Four of these hold the 4 mm nylon shell of an indoor robot at a fixed distance from its frame. Measure from the shell's inner face. The shell has a 9 mm hole there, and an M6 button screw with a 12 mm washer comes through from outside and runs the whole length into a nut on a sliding angle.

A saddle in 3 mm sheet, with its outer face 40 mm in, carries the part from below; its seat suits a diameter of 20 mm. The sliding angle must meet the part's inner end clear behind that sheet. Each part bears a quarter of the 5 kg shell and a chance push of 80 N. The screw has to stay tight for years, though nylon creeps under pressure. The part is bonded to the shell before the shell is fitted. We need 240 a year.

If the screw clamped the nylon, the joint would slacken as the wall creeps. So the metal goes right through the wall: a spigot of 8.9 mm fills the 9 mm hole and ends about 0.5 mm proud of the outer face. The washer bears on the spigot, and the shell itself is held by the glue on the shoulder behind it.

The body is 20 mm in diameter to suit the saddle, and 50 mm long, so it ends 7 mm behind the saddle's sheet. The 6.4 mm bore clears M6.

It is round all over, so I turn it from 6061 bar and part it off. The spigot's ring of metal has 30 mm²; a screw pull of 3 kN presses it with 100 MPa, which 6061-T6 stands. A chamfer of 1.5 mm breaks the shoulder's edge.

CAD program (FreeCAD, mm):

```python
"""Shell spacer. Its inner end lies on z = 0, and z runs outward; the shell's inner face is at z = 50.2, over 0.2 of glue on the shoulder."""

import FreeCAD as App
import Part
from FreeCAD import Vector

SHELL_WALL = 4
SHELL_SCREW_HOLE = 9
SPACER_D = 20
SPACER_L = 50
SPACER_DEPTH = SHELL_WALL + 0.2


def turned(profile):
    """A body of revolution about z, from (diameter, z) corners."""
    points = [Vector(d / 2, 0, z) for d, z in profile]
    face = Part.Face(Part.makePolygon(points + points[:1]))
    return face.revolve(Vector(0, 0, 0), Vector(0, 0, 1), 360)


SPACER_SPIGOT = SHELL_SCREW_HOLE - 0.1
SPACER_BORE = 6.4
SPACER_END = SPACER_L + SPACER_DEPTH + 0.5  # the screw clamps its washer on the spigot, so the nylon doesn't creep; the wall is bonded to the shoulder
SHELL_SPACER = ([(SPACER_D - 1, 0), (SPACER_D, 0.5), (SPACER_D, SPACER_L - 1.5), (SPACER_D - 3, SPACER_L), (SPACER_SPIGOT, SPACER_L), (SPACER_SPIGOT, SPACER_END)],
                [(SPACER_BORE, 0), (SPACER_BORE, SPACER_END)])


def turned_piece(outside, inside):
    return turned([*outside, *inside[::-1]])


result = turned_piece(*SHELL_SPACER)
Part.show(result)
```
